- Upper cover of a walking robot's foot, one left and one right; 4,000 a year.
- Datum: x 0 at the middle of the foot's length, y and z 0 on the ankle's roll axis, which runs along x. Outward is -y. In mm.
- It closes on a sole at z -5, whose edge is 118 long and runs from y 22.5 to -44.5.
- Four 2 mm thread-forming screws come up from the sole at x ±38, y 9 and -25, and reach 4.5 into this part.
- The ankle joint is centred 1.5 ahead of the foot's middle and reaches 24.6 each way along x. Its drive fills y 10 to -30.
- Above it a bracket 26 wide, with its top 22 over the axis, tilts 25° to each side. On it stands a second one, 26 long, which tilts with it and reaches from y 23 to -28 with its cover.
- The other foot is near: nothing beyond y 25.
- The robot's weight goes through the sole. This part takes kicks against furniture and falls of 1.7 kg.

Left and right feet differ only by the ankle's 1.5 mm offset and the wider outer side. If the shell is the same at toe and heel, turning it half round makes the other foot, and one mould serves both. It is PC-ABS, 2 mm thick, injection moulded and painted.

The joint then reaches 26.1 mm from the middle toward either end. An opening of ±27.5 leaves 1.4 mm.

Tilted by 25°, the lower bracket's edge comes 20 mm sideways at only 13 mm above the axis, and would hit a closed inner wall. The upper one's cover comes about 34 mm outward at 9 mm above the axis, and would hit a closed outer wall. So the well runs right across the foot, with its floor at z -1. Toe and heel humps rise to 14.5 and are joined by a strip on each side of the opening.

Four bosses widen upward from 4.2 mm and are moulded into the humps. Their 1.7 mm holes are 8 deep, so the screws never touch the bottom.

The model, in CadQuery:

```python
"""Foot shell. The same at toe and heel, so that one shell serves both feet."""

import math
import cadquery as cq

M2_PILOT = 1.6
WALL = 2
DRAFT = 1
FOOT_L, FOOT_IN, FOOT_OUT, FOOT_SEAM, FOOT_TOP = 118, 22.5, -44.5, -5, 14.5
WELL_L = 57
WELL_FLOOR = -1
FOOT_SCREWS = [(x, y) for x in (38, -38) for y in (9, -25)]


def both(half):
    """Half an outline and its mirror image in x."""
    return [*half, *((-p[0], *p[1:]) for p in half[::-1])]


def posts(spots, z, d, depth, draft):
    """Round bosses or holes that start at z with diameter d and narrow on their way up."""
    far = d - 2 * depth * math.tan(math.radians(draft))
    cones = [cq.Solid.makeCone(d / 2, far / 2, depth, cq.Vector(x, y, z)) for x, y in spots]
    return cq.Workplane(obj=cq.Compound.makeCompound(cones))


def hull(rings, blends, wall=0.0):
    """A loft through sections of corners (x, y, z, rounding), from a flat crown to a flat base, blended at each section but the last.
    With wall: the room inside it, which runs past the base."""
    cage, n = [[cq.Vector(*p[:3]) for p in ring] for ring in rings], len(rings[0])
    centre = sum((v for ring in cage for v in ring), cq.Vector()) * (1 / (n * len(cage)))

    def normal(loop):
        area = sum((a.cross(b) for a, b in zip(loop, [*loop[1:], loop[0]])), cq.Vector()).normalized()
        return area * math.copysign(1, area.dot(sum(loop, cq.Vector()) * (1 / len(loop)) - centre))

    def sunk(i, j):
        walls = [
            normal([cage[a][b % n], cage[a][(b + 1) % n], cage[a + 1][(b + 1) % n], cage[a + 1][b % n]])
            for a in (i - 1, i) if 0 <= a < len(cage) - 1
            for b in (j - 1, j)
        ]
        end = [(normal(cage[i]), wall if i else -wall)] if i in (0, len(cage) - 1) else []
        move = cq.Vector()
        for _ in range(12):
            move = move + sum((w * (-wall - move.dot(w)) for w in walls), cq.Vector()) * (1 / len(walls))
            move = move + sum((w * (by - move.dot(w)) for w, by in end), cq.Vector())
        return cage[i][j] + move

    def toward(a, b, size):
        return min(max(size - 0.7 * wall, min(size, 0.4)) / (b - a).Length, 0.46)

    if wall:
        cage = [[sunk(i, j) for j in range(n)] for i in range(len(cage))]

    # each corner becomes three control points: before, at and after it
    nets = [[sum(cage[0], cq.Vector()) * (1 / n)] * (3 * n)]
    for ring, sizes in zip(cage, rings):
        net = []
        for j, v in enumerate(ring):
            before, after = ring[j - 1], ring[(j + 1) % n]
            size = sizes[j][3]
            net += [v + (before - v) * toward(v, before, size), v, v + (after - v) * toward(v, after, size)]
        nets.append(net)

    bands, last = [], None
    leaders = [k // 3 * 3 + 1 for k in range(3 * n)]
    for before, net, after, size in zip(nets, nets[1:], nets[2:], blends):
        start, end = (
            [p + (q - p) * toward(net[k], other[k], size) for p, q, k in zip(net, other, leaders)]
            for other in (before, after)
        )
        if last and (last[1] - start[1]).Length > 1e-6:
            bands.append([last, start])
        bands.append([start, net, end])
        last = end
    bands.append([last, nets[-1]])

    spans = [span for j in range(n) for span in ([3 * j, 3 * j + 1, 3 * j + 2], [3 * j + 2, (3 * j + 3) % (3 * n)])]

    def edges(row):
        return [cq.Edge.makeBezier([row[k] for k in span]) for span in spans]

    def section(row):
        return cq.Wire.assembleEdges(edges(row))

    faces = [cq.Face.makeFromWires(section(row)) for row in (bands[0][0], nets[-1])]
    for band in bands:
        if len(band) == 2:
            faces += [cq.Face.makeRuledSurface(a, b) for a, b in zip(edges(band[0]), edges(band[1]))]
        else:
            rows = [
                [a * (1 - t) ** 2 + b * (2 * t * (1 - t)) + c * t ** 2 for a, b, c in zip(*band)]
                for t in (i / 8 for i in range(9))
            ]
            blend = cq.Solid.makeLoft([section(row) for row in rows])
            # only the sides of the blend, not its flat ends
            faces += [face for face in blend.Faces() if face.geomType() != "PLANE"]
    return cq.Workplane(obj=cq.Solid.makeSolid(cq.Shell.makeShell(faces)))


FOOT_RING = both([(FOOT_L / 2, FOOT_IN, FOOT_SEAM, 11), (FOOT_L / 2, FOOT_OUT, FOOT_SEAM, 16)])


def foot_skin(wall=0.0):
    crown = [(33, 15.5, FOOT_TOP, 2), (33, -31, FOOT_TOP, 2)]
    brow = [(55.5, 20.8, 4, 9), (55.5, -38, 4, 16)]
    return hull([both(crown), both(brow), FOOT_RING], [3, 2.5], wall)


def foot_well(wall=0.0):
    return (
        cq.Workplane("XZ", origin=(0, 40, 0))
        .polyline(both([(WELL_L / 2 + wall + 1, 25), (WELL_L / 2 + wall, WELL_FLOOR - wall)]))
        .close()
        .extrude(100)
        .faces("<Z")
        .edges("|Y")
        .fillet(0.6)
    )


well_opening = (
    cq.Workplane("XY", origin=(0, (16 - 33) / 2, FOOT_SEAM))
    .rect(WELL_L - 2, 16 + 33)
    .extrude(10)
    .edges("|Z")
    .fillet(1)
)
bosses = foot_skin(WALL / 2).intersect(posts(FOOT_SCREWS, FOOT_SEAM, 4.2, 22, -DRAFT))

result = (
    foot_skin()
    .cut(foot_skin(WALL).cut(foot_well(WALL)))
    .union(bosses)
    .cut(foot_well())
    .cut(well_opening)
    .cut(posts(FOOT_SCREWS, FOOT_SEAM, M2_PILOT + 0.1, 8, DRAFT))
)
```
